Upper bearing for the output shaft of a small waterproof servo. Datum: its lower face, on the shaft axis, z up.

- Shaft: acetal journal, 5.92 mm across, swinging up to 200 degrees at up to 55 rpm. About 0.08 mm of play is wanted.
- Side load: up to 55 N at stall.
- Seat: a plain round hole in a glass-filled nylon cover, 9.05 mm across, open below, where it flares to 9.35 mm over the last 0.3 mm, with a shoulder at z 2.0. It is pushed in from below and may not turn or work loose.
- An O-ring lies just above the shoulder.
- A collar on the shaft, 7.5 mm across, rubs on the lower face when the horn is pulled up.
- It cannot be reached for oiling. Air to 50 °C.
- 100,000 a year, for a low-priced product.

No one will ever oil this bearing, so it carries its own oil: bronze powder, pressed, sintered and impregnated. The press also forms the outside, with no machining.

The bore is 6 mm, which gives the 0.08 mm of play. Between the bevels 1.6 mm of it bears, so 55 N makes 55 / (5.92 x 1.6) = 5.8 MPa, moderate for such a slow swing.

Twelve straight ridges, 9.3 mm over their crests, bite about 0.12 mm deep into the 9.05 mm seat and stop the bush turning. The body between them is 9.12 mm, a light press all round. It is 2 mm high, flush with the seat, and the shoulder stops it.

Both ends have 0.2 mm bevels, so it enters from either side; the bevels find the seat, and its flared mouth leads in the ridges. Each bevel ends in a flat land of 0.15 mm, because the punches would otherwise need feather edges, which chip.

The model, in CadQuery:

```python
"""Output bush. Each bevel ends in a land, so that the punches have no feather edge."""

import cadquery as cq

BUSH_BORE = 6
BUSH_D = 9.3
BUSH_L = 2
BUSH_BEVEL = 0.2
BUSH_LAND = 0.15
KNURL_TEETH, KNURL_R, KNURL_DEPTH = 12, 0.15, 0.09


def knurl():
    """The bush's outline: a straight knurl, which the die forms."""
    return (
        cq.Sketch()
        .circle(BUSH_D / 2 - KNURL_DEPTH)
        .parray(BUSH_D / 2 - KNURL_R, 0, 360, KNURL_TEETH)
        .circle(KNURL_R)
        .reset()
        .clean()
    )


inner, root, step = BUSH_BORE / 2, BUSH_D / 2 - KNURL_DEPTH, BUSH_LAND + BUSH_BEVEL
end = [(inner, BUSH_BEVEL), (inner + BUSH_LAND, BUSH_BEVEL), (inner + step, 0), (root - step, 0), (root - BUSH_LAND, BUSH_BEVEL), (BUSH_D, BUSH_BEVEL)]
bush = (
    cq.Workplane("XZ")
    .polyline(end + [(r, BUSH_L - z) for r, z in reversed(end)])
    .close()
    .revolve(360, (0, 0), (0, 1))
    .intersect(cq.Workplane("XY").placeSketch(knurl()).extrude(BUSH_L))
)

result = bush
```
